This bracket closes a servo motor's rear, carries the rear bearing and takes the encoder. 30,000 a year, about 100 °C, IP42.

Seen from behind, millimetres from the frame joint:
- Frame: bore 76.05, stator core 4 inside; cross-shaped outline 80 × 80, arms 49 and 46 wide.
- Tie screws M4 at (±20.7, ±36), heads seated at 11.
- Steel bush from 4 to 16.5: 36.06 across for 7, then 35.8. It passes on 198 N sideways; a spring pushes 85 N rearward at 16.5.
- Connection board from 4 to 5.6: hole 44, outside 69.6, six ears to 73.6 within 11 of the centrelines. Its terminals, radius 26.4 at 68, 90 and 112°, are soldered after closing.
- Encoder base at 18.5: spigot 24.98 × 1.8, M3 on radius 23.5 at 0, 140 and 220°; it can cover an opening.
- Cover joint at 16: M3 at (±34, ±16.8).
- M10 × 1.5 gland on top at 8; M4 earth screw inside.

So many bosses, pockets and openings in one piece call for die casting, in A380. Spigot, bush seat and encoder register are then turned in one clamping, because they set the rotor and disc true to the stator.

The spigot is 76.02, a slip fit in the frame. It stays only as four pads on the diagonals. Between them the arms are hollowed 27 wide and 75.2 across, where the board's ears reach. The bearing hub, 41 across, stands inside the board's 44 mm hole, which saves length.

A 5 mm web carries the hub and the encoder. A curved window through it, 7.6 wide, reaches all three terminals, and the encoder base shuts it. The top wall is too thin for the gland, so a pad 5 high gives over 7 mm of thread. Pockets open to the outside take the tie screws' heads. The earth screw has a raised boss of its own, masked from paint.

The model, in CadQuery:

```python
"""Rear bracket."""

import math
import cadquery as cq

FLANGE = 80
REAR_AT = 95
COVER_AT = 111
TOP_W, SIDE_H, STEP_W, STEP_H, BELLY_R = 49, 46, 68, 51, 39.7
TOP_R, SIDE_R, STEP_R, ROOT_R = 2.5, 2, 1.6, 0.8
PAD_W, PAD_H, GLAND_AT = 20, 5, 103
TIE_X = 20.7
TIE_Y = 36
TIE_HOLE = 4.5
TIE_HEAD_AT = 106
POCKET_R, POCKET_X = 4.2, 14.8
DRAFT, CORE_DRAFT, STOCK, LEAD_IN, CAST_R = 1, 2, 0.5, 0.5, 1
SLIP = 0.03
TAP_DRILL = {2.5: 2.05, 3: 2.5, 4: 3.3, 10: 8.5}
DRILL_POINT = 140
REAR_BEARING, REAR_BEARING_AT = (12, 32, 10, 18.4), 100  # 6201
WAVE_GAP = 1.5
BUSH_D = 36
ARM_ROOM = 75.2
REAR_GAP = 13.5
SIDE_GAP = 20.5
SPIGOT_L, SPIGOT_LEAD, REAR_ROOM_D, REAR_WEB_AT = 2.8, 0.3, 72.4, 108.5
REAR_HUB_D, REAR_HUB_AT, REAR_LIP_D = 41, 99, 25
REAR_FLOOR_AT = REAR_BEARING_AT + REAR_BEARING[2] + WAVE_GAP
MOUNT_D, MOUNT_AT, WINDOW_W = 63.4, 113.5, 7.6
EARTH_XY = (-27, 6)
EARTH_BOSS_D = 10
EARTH_BOSS_H = 1
GLAND_THREAD = 10
COVER_X = 34
COVER_Y = 16.8
COVER_THREAD = 6
COVER_DRILL = 7.6
STATOR_D = 76
REGISTER_OPENS = 0.05  # shrunk on the stack, the frame's rear register stands this much over its bored size; the spigot is a slip fit in it then
REAR_SPIGOT_D = STATOR_D + REGISTER_OPENS - SLIP
TERMINAL_R = 26.4
TERMINAL_ANGLES = (90, 112, 68)
BASE_SCREW_R, BASE_SCREW_ANGLES = 23.5, (0, 140, 220)


def polar(r, angle):
    return r * math.cos(math.radians(angle)), r * math.sin(math.radians(angle))


def slope(angle):
    return math.tan(math.radians(angle))


def four(x, y):
    return [(x, y), (-x, y), (-x, -y), (x, -y)]


TIES = four(TIE_X, TIE_Y)
COVER_SCREWS = four(COVER_X, COVER_Y)
BASE_SCREWS = [polar(BASE_SCREW_R, a) for a in BASE_SCREW_ANGLES]


def rounded(sketch, corners):
    """The sketch with its corners at (u, v, corner radius) rounded."""
    for u, v, radius in corners:
        sketch = sketch.vertices(cq.selectors.NearestToPointSelector((u, v, 0))).fillet(radius).reset()
    return sketch


def outline(*points):
    """A closed outline through (u, v) or (u, v, corner radius)."""
    sketch = cq.Sketch().polygon([p[:2] for p in points] + [points[0][:2]])
    return rounded(sketch, [p for p in points if len(p) == 3])


def turned(*points):
    """A round piece about z, from half of its section as (radius, z)."""
    return cq.Workplane("XZ").placeSketch(outline(*points)).revolve(360, (0, 0, 0), (0, 1, 0))


def body_section():
    """The cross that all housings share: its hollow corners let a key reach the mounting screws."""
    sketch = cq.Sketch().rect(TOP_W, FLANGE).rect(FLANGE, SIDE_H).rect(STEP_W, STEP_H).circle(BELLY_R).clean()
    x, y, r = TOP_W / 2, STEP_H / 2, BELLY_R
    corners = [
        (x, FLANGE / 2, TOP_R),
        (FLANGE / 2, SIDE_H / 2, SIDE_R),
        (STEP_W / 2, y, STEP_R),
        (STEP_W / 2, SIDE_H / 2, ROOT_R),
        (math.sqrt(r * r - y * y), y, ROOT_R),
        (x, math.sqrt(r * r - x * x), ROOT_R),
    ]
    return rounded(sketch, [(*p, radius) for u, v, radius in corners for p in four(u, v)])


def tapped_hole(d, thread, drilled):
    """A blind tapped hole that goes down from z = 0."""
    r = TAP_DRILL[d] / 2
    return turned((0, 0), (0, -drilled - r / slope(DRILL_POINT / 2)), (r, -drilled), (r, -thread), (d / 2, -thread), (d / 2, 0))


def spigot_gaps():
    """Where the bracket's spigot is left out: at the four arms."""
    height = SPIGOT_L - STOCK
    spread = 2 * height * slope(CORE_DRAFT)
    plane = cq.Workplane(origin=(0, 0, -SPIGOT_L))
    upright = plane.rect(2 * REAR_GAP + spread, FLANGE + spread).extrude(height, taper=CORE_DRAFT)
    level = plane.rect(FLANGE + spread, 2 * SIDE_GAP + spread).extrude(height, taper=CORE_DRAFT)
    return upright, level


def tie_pockets():
    """Notches for the heads of the tie screws, open to the top or bottom and to the flank."""
    floor, top, out = TIE_Y - POCKET_R, FLANGE / 2 + 1, TOP_W / 2 + 3
    depth = COVER_AT - TIE_HEAD_AT
    # the notch is widest at the back face
    spread = depth * slope(2 * CORE_DRAFT)
    lean = (TIE_X - POCKET_R + 0.6 - POCKET_X) / (top - floor)
    x = POCKET_X - spread * math.hypot(1, lean)
    mouth = floor - spread
    pocket = outline((x, top), (x + lean * (top - mouth), mouth, POCKET_R - 0.5 + spread), (out, mouth), (out, top))
    return (
        cq.Workplane(origin=(0, 0, COVER_AT - REAR_AT))
        .placeSketch(pocket)
        .extrude(-depth, taper=2 * CORE_DRAFT)
        .mirror("YZ", (0, 0, 0), union=True)
        .mirror("XZ", (0, 0, 0), union=True)
    )


def terminal_window():
    """Through the rear bracket's web: the phase cores are soldered and inspected here once the bracket is on. The encoder base shuts it."""
    web, top = REAR_WEB_AT - REAR_AT, MOUNT_AT + STOCK - REAR_AT
    r, narrow = TERMINAL_R, WINDOW_W / 2
    wide = narrow + (top - web) * slope(1.5 * CORE_DRAFT)
    first, last = min(TERMINAL_ANGLES), max(TERMINAL_ANGLES)
    slot = (
        cq.Workplane("XZ")
        .polyline([(r - wide, web), (r + wide, web), (r + narrow, top), (r - narrow, top)])
        .close()
        .revolve(last - first, (0, 0, 0), (0, 1, 0))
        .rotate((0, 0, 0), (0, 0, 1), first)
    )
    # half a cone rounds each end
    end = (
        cq.Workplane("XZ")
        .polyline([(r, web), (r + wide, web), (r + narrow, top), (r, top)])
        .close()
        .revolve(180, (r, 0, 0), (r, 1, 0))
    )
    first_end = end.rotate((r, 0, 0), (r, 0, 1), 180).rotate((0, 0, 0), (0, 0, 1), first)
    last_end = end.rotate((0, 0, 0), (0, 0, 1), last)
    return slot.union(first_end).union(last_end)


def rear_casting():
    """The rear bracket as it leaves the die; z = 0 is its joint face with the frame."""
    back, web, hub, mount = (at - REAR_AT for at in (COVER_AT, REAR_WEB_AT, REAR_HUB_AT, MOUNT_AT))
    seat_r, floor = BUSH_D / 2, REAR_FLOOR_AT - REAR_AT
    joint = cq.Workplane(origin=(0, 0, -STOCK))
    casting = joint.placeSketch(body_section()).extrude(back + STOCK, taper=DRAFT)
    # outlet pad
    casting = casting.union(
        joint.center(0, FLANGE / 2 + 0.7).rect(PAD_W + 0.3, 2 * PAD_H).extrude(back + STOCK, taper=DRAFT)
    )
    # spigot for the frame, and the encoder's mount
    casting = casting.union(turned(
        (0, -SPIGOT_L), (STATOR_D / 2 + 0.4, -SPIGOT_L), (STATOR_D / 2 + 0.6, 0), (MOUNT_D / 2 + 0.2, 0), (MOUNT_D / 2 + 0.2, back - 1),
        (MOUNT_D / 2 - 0.1, mount + STOCK), (0, mount + STOCK)))
    casting = (
        casting.edges("%CIRCLE")
        .filter(lambda e: e.IsClosed() and abs(e.Center().z - back) < 0.01)
        .fillet(CAST_R)
    )
    # room for the coil ends and wires, bearing hub and its cored seat
    casting = casting.cut(turned(
        (0, -SPIGOT_L), (REAR_ROOM_D / 2, -SPIGOT_L), (REAR_ROOM_D / 2 - 0.6, web, CAST_R), (REAR_HUB_D / 2 + 0.4, web, CAST_R), (REAR_HUB_D / 2, hub, CAST_R),
        (seat_r - 0.3, hub), (seat_r - 0.8, floor - STOCK, CAST_R), (REAR_LIP_D / 2 - 0.4, floor - STOCK), (REAR_LIP_D / 2 - 0.6, mount + STOCK), (0, mount + STOCK)))
    casting = casting.cut(terminal_window())
    end = ARM_ROOM / 2
    arm = joint.placeSketch(
        outline((end - REAR_GAP, -REAR_GAP), (end, -REAR_GAP, 2), (end, REAR_GAP, 2), (end - REAR_GAP, REAR_GAP))
    ).extrude(web + STOCK, taper=CORE_DRAFT)
    for angle in (0, 90, 180, 270):
        casting = casting.cut(arm.rotate((0, 0, 0), (0, 0, 1), angle))
    for gap in spigot_gaps():
        casting = casting.cut(gap)
    # cores under the cover threads
    casting = casting.cut(
        joint.pushPoints(four(COVER_X + 1.3, COVER_Y + 1.8)).circle(4 / 2).extrude(7, taper=1.5 * CORE_DRAFT)
    )
    earth_boss = cq.Solid.makeCone(
        EARTH_BOSS_D / 2, EARTH_BOSS_D / 2 - EARTH_BOSS_H * slope(10), EARTH_BOSS_H,
        pnt=cq.Vector(*EARTH_XY, web), dir=cq.Vector(0, 0, -1),
    )
    return casting.union(cq.Workplane(obj=earth_boss)).cut(tie_pockets())


def rear_bore():
    """The turned inside of the rear bracket, as (radius, z): the seat of the bearing's bush, and the encoder's register."""
    r, hub, floor = BUSH_D / 2, REAR_HUB_AT - REAR_AT, REAR_FLOOR_AT - REAR_AT
    return [(r + LEAD_IN, hub), (r, hub + LEAD_IN), (r, floor), (REAR_LIP_D / 2, floor), (REAR_LIP_D / 2, MOUNT_AT - REAR_AT + STOCK)]


far = FLANGE
back, mount, spigot_r = COVER_AT - REAR_AT, MOUNT_AT - REAR_AT, REAR_SPIGOT_D / 2
pad_top = FLANGE / 2 + PAD_H

bracket = (
    rear_casting()
    .cut(turned((far, -SPIGOT_L), (far, 0), (spigot_r, 0), (spigot_r, SPIGOT_LEAD - SPIGOT_L), (spigot_r - SPIGOT_LEAD, -SPIGOT_L)))
    .cut(turned((0, REAR_HUB_AT - REAR_AT), *rear_bore(), (0, mount + STOCK)))
    # the mount and the outlet pad are faced off
    .intersect(cq.Workplane(origin=(-far, -far, -far)).box(2 * far, far + pad_top, far + mount, centered=False))
    .cut(cq.Workplane("XZ", origin=(0, pad_top, GLAND_AT - REAR_AT)).circle(GLAND_THREAD / 2).extrude(PAD_H + 7))
    .cut(cq.Workplane().pushPoints(TIES).circle(TIE_HOLE / 2).extrude(TIE_HEAD_AT - REAR_AT))
    .cut(cq.Workplane().pushPoints(BASE_SCREWS).circle(3 / 2).extrude(mount))
    .cut(cq.Workplane().pushPoints([EARTH_XY]).circle(4 / 2).extrude(mount))
)
cover_hole = tapped_hole(3, COVER_THREAD, COVER_DRILL)
for x, y in COVER_SCREWS:
    bracket = bracket.cut(cover_hole.translate((x, y, back)))

result = bracket
```
